Where the rod leaves a robot's balance cylinder, something has to guide it, hold the pressure seal in and keep stone slurry out. Measure from the front face of the cylinder's head.

- The head has a 46 mm bore, 16 mm deep. A rod seal, 8 mm thick, lies at its bottom and must be kept there.
- Four M5 threads surround the bore, on a 62 mm circle.
- The rod is hard-chromed, 36.05 mm, and strokes about 240 mm.
- A bought wiper, 44 mm outside and 7 mm wide, is pressed in at the outer end.
- A rubber gaiter grips a 74 mm round collar.
- Oil at 171 bar in service and 250 bar on test pushes on the seal.
- 300 a year.

The rod rubs here, so the gland is phosphor bronze and spares the chrome. Every face is round, and it is turned complete, then drilled.

A 7 mm spigot, 45.96 mm across, enters the head's bore and centres the gland. It stops 1 mm short of the seal, which has room but can't leave. The bore is 36.11 mm, so the rod has 0.06 mm of play over a 16 mm guide.

The flange is 74 mm across for the gaiter and 10 mm thick. On test the seal pushes with 25 × 644 mm² = 16 kN, or 4 kN for each M5 screw, well within grade 10.9.

In front of the flange a 52 mm nose holds the wiper in a 44 mm seat, with 4 mm of wall. The nose is no wider because the screw heads beside it begin at 53.5 mm.

The part in CadQuery (millimetres):

```python
"""Rod gland. The rod leaves along +x, and the front face of the cylinder's head lies at x = 403."""

import cadquery as cq

PLAY = 0.04  # off a spigot or pin that slides into its bore
CLEAR = 5.5  # ISO 273, M5
EDGE = 0.5

ROD_D = 36
ROD_CHROME, GLAND_PLAY = 0.025, 0.06  # the rod's hard chrome, and the play of the plated rod in its gland
HEAD_X = (345, 403)
GRIP = 10  # from the parting face to the screw heads

WIPER, GLAND_END = (44, 7), HEAD_X[1] + 16  # ISO 6195 B; its scraper keeps the slurry out of the gland
GLAND_D = 74

# Spigot, flange and nose
gland = (
    cq.Workplane("YZ", origin=(HEAD_X[1] - 7, 0, 0))
    .circle((46 - PLAY) / 2)
    .extrude(7)
    .faces(">X")
    .workplane()
    .circle(GLAND_D / 2)
    .extrude(GRIP)
    .faces(">X")
    .workplane()
    .circle(52 / 2)
    .extrude(GLAND_END - HEAD_X[1] - GRIP)
)
gland = gland.edges(cq.selectors.RadiusNthSelector(-1)).chamfer(EDGE)
gland = gland.faces("<X or >X").edges().chamfer(EDGE)

# Rod bore and wiper groove
gland = (
    gland.faces(">X")
    .workplane()
    .cboreHole(ROD_D + 2 * ROD_CHROME + GLAND_PLAY, *WIPER)
)
gland = gland.edges(cq.selectors.RadiusNthSelector(0)).chamfer(EDGE)
gland = gland.faces(">X").edges(cq.selectors.RadiusNthSelector(0)).chamfer(EDGE)

# Screw holes through the flange
result = gland.faces(">X").workplane().polarArray(31, 0, 360, 4).hole(CLEAR)
```
